Second stage of a toy's wheel drive, as one compound gear. It runs loose on a fixed 1.5 mm steel pin at 680 rpm, and passes on 21 mN·m when the motor stalls. All teeth are module 0.5, 20 degrees. The driver's 10 teeth are shifted outward by 0.25 module (0.125 mm), and the driven gear's 36 inward by as much.

Distances along the pin are from the gearbox's middle plane:

- Thrust faces: a 3.6 mm boss at 1.3 mm, and another boss at 9.3 mm.
- Driver: 10 teeth, nylon, from 0.8 to 4.45 mm, axis 11.28 mm away. Ratio 3.5.
- Driven gear: 36 teeth, nylon, from 5.6 to 8.4 mm, axis 11.53 mm away. Ratio 3.6.
- The driver also carries a toothed rim of 7.65 mm radius, from 4.45 to 6.6 mm, which must run free.
- The housing round the large gear is 19 mm across.

Two per toy, 200,000 a year, in a closed and dry box.

The ratios fix 35 teeth for the input and 10 for the output. Moulding both in one piece saves a joint that would have to carry the torque. Acetal suits two nylon mates and a steel pin.

The large gear lies from 1.5 to 3.9 mm, inside the driver's width. Its web is thinned to 1.5 mm, with a flat back. The gate sits on that back at 3.4 mm radius, outside the 3.6 mm thrust boss, so its scar rubs on nothing.

The small teeth run on to 8.9 mm and cover the driven gear fully. They are shifted outward against undercutting, and their 3.1 mm tip radius passes the driver's rim with 11.28 - 7.65 - 3.1 = 0.53 mm. In a stall they carry 21/2.5 = 8.4 N over 2.8 mm of face, about 20 MPa at a form factor of 0.3.

A 3.6 mm nose ends the gear at 9.1 mm, so that the teeth don't rub on the outer boss. The total end play is 0.4 mm. The bore is 1.6 mm.

The model, in FreeCAD:

```python
"""Middle gear."""

import math
import FreeCAD as App
import Part
from FreeCAD import Vector

DRAFT = 0.6
PIN_BORE = 1.6
MODULE = 0.5
PRESSURE = math.radians(20)
BACKLASH = 0.04
SHIFT = 0.25
SMALL_T = 10
MIDDLE_T = 35
CASE_X = 12.3
COLLAR_X = 9.7
MIDDLE_FACE = (1.5, 3.9)
GEAR_HUB = (4.4, 9.1)
HUB_NOSE_D = 3.6


def half_tooth(teeth, shift, radius):
    """Half the angle that an involute tooth spans at a radius."""
    angle = math.acos(min(MODULE * teeth / 2 * math.cos(PRESSURE) / radius, 1))
    return (math.pi / 2 + 2 * shift * math.tan(PRESSURE) - BACKLASH / MODULE) / teeth + math.tan(PRESSURE) - PRESSURE - math.tan(angle) + angle


def spur(teeth, z0, z1):
    """Involute teeth; pinions are shifted out, wheels in."""
    shift, pitch = SHIFT if teeth < 17 else -SHIFT, MODULE * teeth / 2
    root, tip = pitch + MODULE * (shift - 1.2), pitch + MODULE * (shift + (0.95 if shift > 0 else 1))
    foot = max(pitch * math.cos(PRESSURE), root + 0.1)

    def flank(k, way, r):
        angle = 2 * math.pi * k / teeth + way * half_tooth(teeth, shift, r)
        return Vector(r * math.cos(angle), r * math.sin(angle), z0)

    outline = []
    for k in range(teeth):
        a_root, a_foot, a_mid, a_tip = [flank(k, -1, r) for r in (root, foot, (foot + tip) / 2, tip)]
        b_root, b_foot, b_mid, b_tip = [flank(k, 1, r) for r in (root, foot, (foot + tip) / 2, tip)]
        outline += [
            Part.LineSegment(a_root, a_foot).toShape(),
            Part.Arc(a_foot, a_mid, a_tip).toShape(),
            Part.LineSegment(a_tip, b_tip).toShape(),
            Part.Arc(b_tip, b_mid, b_foot).toShape(),
            Part.LineSegment(b_foot, b_root).toShape(),
            Part.LineSegment(b_root, flank((k + 1) % teeth, -1, root)).toShape(),
        ]
    return Part.Face(Part.Wire(outline)).extrude(Vector(0, 0, z1 - z0))


gear = spur(MIDDLE_T, *MIDDLE_FACE)
depth = MIDDLE_FACE[1] - 3
gear = gear.cut(Part.makeCone(13 / 2 - depth * math.tan(math.radians(DRAFT)), 13 / 2, depth, Vector(0, 0, 3)))
gear = gear.fuse(spur(SMALL_T, 3, COLLAR_X - 0.8))
gear = gear.fuse(Part.makeCylinder(HUB_NOSE_D / 2, GEAR_HUB[1] - MIDDLE_FACE[0], Vector(0, 0, MIDDLE_FACE[0])))
gear = gear.cut(Part.makeCylinder(PIN_BORE / 2, CASE_X))

result = gear.removeSplitter()
Part.show(result)
```
